Beside our wall-mounted charger hangs a holder for a plug and its coiled cable. Design the frame that ties the holder's pieces together and keeps the coil from falling off.

Measure y out from the wall and z up from the holder's lower end. A saddle 100 mm wide carries the coil at z = 134, from the wall to y = 90. Its sheet also runs down the wall, where two bolts hold it; saddle and plate are welded to your frame. Two turns of 24 mm cable are dropped on from above and leave at both sides. The coil weighs up to 6 kg, all of which may lean outward.

Below the saddle a plate, also 100 mm wide, slopes at 45° from (9, 30) to (95, 116) and faces out and down. Sockets 38 or 46 mm deep stand square on it. Shelter their sides from knocks.

It hangs in the rain, -25 to 40 °C, within drivers' reach. Plan for 6,000 a year.

Two cheeks 100 mm apart hold saddle and plate, and a hoop across the top keeps the cable on. I make all three from one laser-cut strip of 2 mm steel with two bends, so the hoop has no joint. It is powder-coated against rain.

The hoop is a band 25 mm wide, 95 to 120 mm from the wall. Two turns of cable take 48 mm of the gap behind it and leave 47 mm for a hand. Its top is at z = 222, so a turn must rise 88 mm to get out. Behind the hoop the cheeks stop at saddle height, where the cable leaves sideways.

If 60 N leans on the top of both uprights, each sees 30 × 88 / (2 × 25² / 6) = 13 MPa, far below yield.

Bends of 24 mm inside radius leave no sharp corner at the hoop. The cable also bends down over the cut edges on top of the cheeks, and hands touch those of the hoop. Left square from the laser, they would chafe the jacket and scratch fingers, and the powder would lie thin on them. So a brushing machine rounds all cut edges to at least 0.5 mm on both faces while the strip is still flat, ahead of bending and coating. Below, the cheeks reach about 44 mm beyond most of the plate, nearly the deeper socket's full depth.

The part in OpenSCAD (millimetres):

```openscad
// Holder frame. One strip: two cheeks joined by the hoop that keeps the cable on.
// y = 0 is the wall, and the front lies toward -y; z = 0 is the lower end.
// All cut edges, shown square here, are rounded to at least 0.5 on both faces before bending and coating.

$fn = 96;

STOUT = 2;
HOLDER_W = 104;
HOLDER_H = 222;
HOLDER_D = 120;
HOOP_W = 25;
HOOP_R = 24;
SADDLE_Z = 134;
KNEE_Z = 79;
HEEL = 45;

half = HOLDER_W / 2;
hoop = HOOP_W - HOLDER_D;
eps = 0.01;

function xy(p) = [p[0], p[1]];
function unit(v) = v / norm(v);

// The arc that rounds corner p between its neighbours a and b.
function arc(a, p, b, r) =
    let (
        u = unit(a - p),
        v = unit(b - p),
        h = acos(u * v) / 2,
        inward = unit(u + v),
        centre = p + inward * r / sin(h),
        middle = atan2(-inward[1], -inward[0]),
        sweep = (cross(u, v) < 0 ? 1 : -1) * (180 - 2 * h),
        n = ceil($fn * abs(sweep) / 360)
    )
    [for (i = [0 : n]) centre + r * [cos(middle + sweep * (i / n - 0.5)), sin(middle + sweep * (i / n - 0.5))]];

// A closed outline; a third number rounds its corner.
module figure(points) {
    n = len(points);
    polygon([
        for (i = [0 : n - 1])
            let (p = points[i])
            each len(p) == 3
                ? arc(xy(points[(i + n - 1) % n]), xy(p), xy(points[(i + 1) % n]), p[2])
                : [p]
    ]);
}

// Bent sheet, seen from the front.
module strip() {
    figure([
        [half, 0],
        [half, HOLDER_H, HOOP_R + STOUT],
        [-half, HOLDER_H, HOOP_R + STOUT],
        [-half, 0],
        [-half + STOUT, 0],
        [-half + STOUT, HOLDER_H - STOUT, HOOP_R],
        [half - STOUT, HOLDER_H - STOUT, HOOP_R],
        [half - STOUT, 0]
    ]);
}

// Cheek and hoop, seen from the side.
module side() {
    figure([
        [0, 0],
        [0, SADDLE_Z],
        [hoop, SADDLE_Z, 15],
        [hoop, HOLDER_H],
        [-HOLDER_D, HOLDER_H],
        [-HOLDER_D, KNEE_Z, 30],
        [-HEEL, 0, 8]
    ]);
}

intersection() {
    rotate([90, 0, 0])
        linear_extrude(HOLDER_D)
            strip();
    rotate([90, 0, 90])
        linear_extrude(HOLDER_W + 2 * eps, center = true)
            side();
}
```
